The leads at the back of our camera need an anchor, so that their plugs never carry a pull.

The end of the camera's base plate has two M4 threads, 32 mm apart on a horizontal line. Take the midpoint between them as datum. They are 10 mm deep, and M4 x 10 is the screw we stock. The plate's end face is 50 mm wide and reaches 7 mm above and below that line.

The main lead hangs in a bight and wants tying about 30 mm to the right, as seen from the lens end, and 53 mm down. Other leads come and go, so leave plenty of places for ties, down to about 85 mm. A snagged lead may pull 50 N backward at the lower end.

It moves with the camera, outdoors. Ten a year.

A flat plate is enough, so I cut it by laser from 3 mm sheet. With M4 x 10 screws, that leaves 7 mm of thread in the base plate.

The head is wide enough for both screws. Below it, a tail 40 mm wide runs down to 93 mm and is shifted 11 mm to the right, so its edge lies 31 mm out, where the main lead is tied. Eleven staggered 10 mm holes give places for ties at many heights. They also save weight on a part that moves with the camera.

The weakest line crosses the top pair of holes, 61 mm above the lower end, where 20 mm of width is left. A pull of 50 N there gives 50 x 61 / 30 = 102 MPa. In 7075 that is about a fifth of yield, so a snag doesn't leave the tail bent. Tumbling rounds the edges that the ties bear on, and anodising follows.

The model, in OpenSCAD:

```openscad
// Cable bracket. The perforated tail that the camera's leads are tied to.
// The origin is on the lens axis, 59 mm above the midpoint between the screws. y points up, z toward the lens, and the face at z = 3 lies on the base plate.

$fn = 96;
eps = 0.01;

CLEAR_4 = 4.5;
CAMERA = [86, 104, 210];
SLED_W = 50;
SLED_T = 14;
SLED_SCREW = 16;
TAIL_W = 40;
TAIL_T = 3;
TAIL_SHIFT = 11;
TAIL_END = -152;
TAIL_HOLE_D = 10;

SLED_AT = -CAMERA[1] / 2 - SLED_T / 2;
SLED_SCREWS = [for (side = [1, -1]) [side * SLED_SCREW, SLED_AT]];

top = SLED_AT + SLED_T / 2;
left = TAIL_SHIFT - TAIL_W / 2;
right = TAIL_SHIFT + TAIL_W / 2;
edge = [
    [-SLED_W / 2, top],
    [-SLED_W / 2, top - SLED_T],
    [left, top - 30],
    [left, TAIL_END],
    [right, TAIL_END],
    [right, top]
];
rows = [
    for (k = [0:6], x = k % 2 == 1 ? [0] : [-11, 11])
        [TAIL_SHIFT + x, TAIL_END + 13 + 8 * k]
];

module discs(points, d) {
    for (p = points)
        translate(p) circle(d = d);
}

// Rounds the outer and inner corners alike.
module outline(points, r) {
    offset(r = r) offset(r = -2 * r) offset(delta = r)
        polygon(points);
}

difference() {
    linear_extrude(TAIL_T)
        outline(edge, 2);
    translate([0, 0, -eps])
        linear_extrude(TAIL_T + 2 * eps) {
            discs(SLED_SCREWS, CLEAR_4);
            discs(rows, TAIL_HOLE_D);
        }
}
```
